The front anti-roll bar of a small van runs well below the frame, and something has to hold it there at each side.

Above is the underside of a frame rail, 50 mm wide. A foot plate, 48 mm across the van, 100 mm along it and 6 mm thick, has its upper face 205 mm below the rail, centred under it. The bar's axis is 25 mm below the foot's upper face. Two M10 nuts stand on the foot, 36 mm ahead of and behind its centre, and a 16 mm socket of about 22 mm outside diameter must get down onto each.

With one front wheel fully up and the other fully down, the bar pulls or pushes with 13 kN vertically. Its tilted links add up to 0.6 kN in any level direction. It works in salt spray. Quantity: 4,000 a year.

Nearly all the load runs along the piece, with a little bending, so a straight length of box section is enough: 40 x 40 x 3 mm S355, sawn square to 205 mm, welded at both ends and dip-coated.

The wall area is about 430 mm², so 13 kN gives 30 MPa. The level 0.6 kN acts at the bar, 230 mm below the rail. That is 138 Nm on a section modulus of 4,800 mm³, or 29 MPa more. A closed section takes it equally well from either direction.

The sockets limit the size. Each reaches to 25 mm from the centre, and the tube's wall stands at 20 mm, so 5 mm stays free. At 40 mm the tube also lies inside both the 50 mm rail and the 48 mm foot, which leaves a ledge for the side welds.

The model, in CadQuery:

```python
"""Roll bar hanger."""

import cadquery as cq

RAIL = (50, 100, 3, 4.5)
SPINE = (40, 40, 3, 4.5)
FRAME_TOP = 630
RAIL_LOW = FRAME_TOP - RAIL[1]
ROLL_BAR_AT = (335, 215, 300)
ROLL_BUSH = (38, 36)
ROLL_FOOT_T = 6


def box_tube(section, length):
    """A length of box section along x, about its middle."""
    width, height, wall, r = section
    bore = (
        cq.Workplane("XY")
        .box(length, width - 2 * wall, height - 2 * wall)
        .edges("|X")
        .fillet(r - wall)
    )
    return cq.Workplane("XY").box(length, width, height).edges("|X").fillet(r).cut(bore)


ROLL_FOOT_Z = ROLL_BAR_AT[2] + ROLL_BUSH[0] / 2
ROLL_HANGER_L = RAIL_LOW - ROLL_FOOT_Z - ROLL_FOOT_T

result = box_tube(SPINE, ROLL_HANGER_L)
```
